Under the cloth of a powered bed's back section, something soft has to cover the wooden panel so that bolt fittings and panel edges can't be felt or wear the cloth. A mattress lies on top and does the real cushioning.

- Datum: the hinge between back and seat. The panel's top is 67 mm above the axis and runs from 54 to 669 mm headward of it.
- A slot 36 mm wide goes through the panel from 128 to 311 mm headward of the axis, for the drive that lifts the back. The drive's eye and its lugs come up level with the panel's top, not above it.
- Foam borders stand at the head end and at both sides, 1,470 mm apart; they can be cut to any height to finish flush.
- The seat has the same layer, beginning 54 mm on the other side of the axis.
- The back rises 60°. Between the two layers at least 18 mm must stay free, because the cover's slack hangs there.
- 20,000 a year.

The hinge limits the thickness. When the back rises 60°, the upper edges of the two pads close toward each other, and each extra millimetre of foam takes another millimetre from the gap. At 5 mm the tops are 72 mm above the axis, and 2 × (54 cos 30° − 72 sin 30°) leaves 21.5 mm. At 10 mm only about 16.5 mm would be left, too little for the hanging cloth. Since the mattress does the cushioning, 5 mm is enough to cover the fittings.

The pad is a plain rectangle, 615 × 1,470 mm, exactly the panel's outline, so it is glued on edge to edge and needs no marking out. It has no holes. It bridges the drive's slot, and gets no glue there, so that it can't stick to the moving eye. I cut it from sheet foam; it is too long for the usual steel-rule die, and straight cuts need no special tool.

The model, in CadQuery:

```python
"""Back pad, as it lies in the flat bed: x runs toward the foot, z up from the floor.

The hinge axis between back and seat is at x = -332, z = 294.
"""

import cadquery as cq

DECK_W, HEAD_X = 1524, -1028  # queen mattress, 60 x 80 in
CLOTH, PAD, PLY = 1, 5, 12
RIM = 26
BACK_GAP = 54
RAIL = (20, 30, 3)
BEARER = (25, 25, 2)
RAIL_LOW = 294
BACK_X = -332
HALF_W = DECK_W / 2
RAIL_TOP = RAIL_LOW + RAIL[1]
PLY_Z = RAIL_TOP + BEARER[1]
PANEL_HALF = HALF_W - CLOTH - RIM


def span():
    """From and to of what lies inside the foam rim."""
    return HEAD_X + CLOTH + RIM, BACK_X - BACK_GAP


z = PLY_Z + PLY
thickness = PAD

x0, x1 = span()
result = (
    cq.Workplane("XY", origin=((x0 + x1) / 2, 0, z))
    .box(x1 - x0, 2 * PANEL_HALF, thickness, centered=(True, True, False))
)
```
